One hub design serves all four corners of a two-chain carousel. At the top corners it joins a chain sprocket to a drive wheel; at the bottom ones it carries the sprocket alone.

Datum is the sprocket's mid-plane, positive toward the frame. The sprocket is 12 mm thick. The drive wheel, also 12 mm, has its mid-plane at 58 mm. Both have a 120 mm bore and six clearance holes for M10 on a 148 mm circle. Two bearings, 95 mm outside and 18 mm wide, lie at -11 to 7 mm and 53 to 71 mm, on a fixed axle. Fixed parts stand at -20 and at 79 mm.

Between the wheels the hub passes 4.6 kN m at the drive's torque limit and up to 5.55 kN m at its peak, in both directions, and it carries 15 kN from the chain. Speed is 2.2 rpm, in a dusty room. We need 240 a year.

Can the bolts pass the torque by friction? Six M10 at 27 kN, with a coefficient of 0.12 on a 74 mm radius, hold 1.4 kN m. That is about a quarter of what is needed. So three 12 mm dowels share the bolt circle: 5,550 / 0.074 / 3 = 25.0 kN each, or 221 MPa in shear. ISO 2338 pins are too weak for that: they are unhardened, and can yield in shear from about 150 MPa. So the dowels are through-hardened pins, ISO 8734 type A, 12 x 70, which bear over three times the load's stress and reach through the flange and both wheels. Their holes are piloted here, then drilled and reamed together with both wheels, since holes reamed piece by piece wouldn't line up. At the bottom corners they stay empty.

The body is turned from S355 hollow bar, 94 mm long. A flange of 170 mm diameter and 46 mm width fills the space between the wheels and has the M10 threads. Pilots of 119.7 mm centre the wheels.

The bearing bore runs straight through to an 87 mm lip, so both seats are cut in one chucking and are coaxial. The lip stops one bearing; a circlip in a 98.5 mm groove keeps the other.

The part in build123d (millimetres):

```python
"""Sprocket hub. Z points toward the frame, and z = 0 is the hub's inner end, at -18 mm from the sprocket's mid-plane.
The constants in X are measured from the middle of the carousel."""

from build123d import *

CHAIN_X = 1008
BEARING_OD, BEARING_W, BEARING_XS = 95, 18, (997, 1061)  # 6012
SHOULDER_X = BEARING_XS[1] + BEARING_W
WHEEL_T = 12
DRIVE_X = 1066
HUB_X, HUB_L, HUB_D, HUB_PILOT, HUB_BOLTS, HUB_PCD = 990, 94, 170, 120, 6, 148
DOWELS = 3
DOWEL_D = 12  # hardened pins, ISO 8734; unhardened ones would yield
DOWEL_ANGLE = 30
HIGH = (Align.CENTER, Align.CENTER, Align.MAX)


def turned(outline):
    """A body of revolution about Z from (diameter, z) corners."""
    with BuildPart() as body:
        with BuildSketch(Plane.XZ):
            Polygon(*[(d / 2, z) for d, z in outline], align=None)
        revolve(axis=Axis.Z)
    return body.part


first, second, shoulder = CHAIN_X + WHEEL_T / 2 - HUB_X, DRIVE_X - WHEEL_T / 2 - HUB_X, SHOULDER_X - HUB_X
pilot, seat = HUB_PILOT - 0.3, BEARING_OD - 0.02  # N7
with BuildPart() as hub:
    add(turned([(seat, 1), (seat + 2, 0), (pilot - 2, 0), (pilot, 1), (pilot, first), (HUB_D, first), (HUB_D, second), (pilot, second),
                (pilot, HUB_L - 1), (pilot - 2, HUB_L), (BEARING_OD - 8, HUB_L), (BEARING_OD - 8, shoulder), (seat, shoulder)]))
    with Locations((0, 0, BEARING_XS[0] - HUB_X)):
        Cylinder(98.5 / 2, 3.15, align=HIGH, mode=Mode.SUBTRACT)  # groove for DIN 472 95 x 3
    with PolarLocations(HUB_PCD / 2, HUB_BOLTS):
        Hole(5)
    with PolarLocations(HUB_PCD / 2, DOWELS, DOWEL_ANGLE):
        Hole(DOWEL_D / 2)  # drawn at their reamed size; here they are only piloted, at 11 mm, and in the bottom hubs they stay so

result = hub.part
```
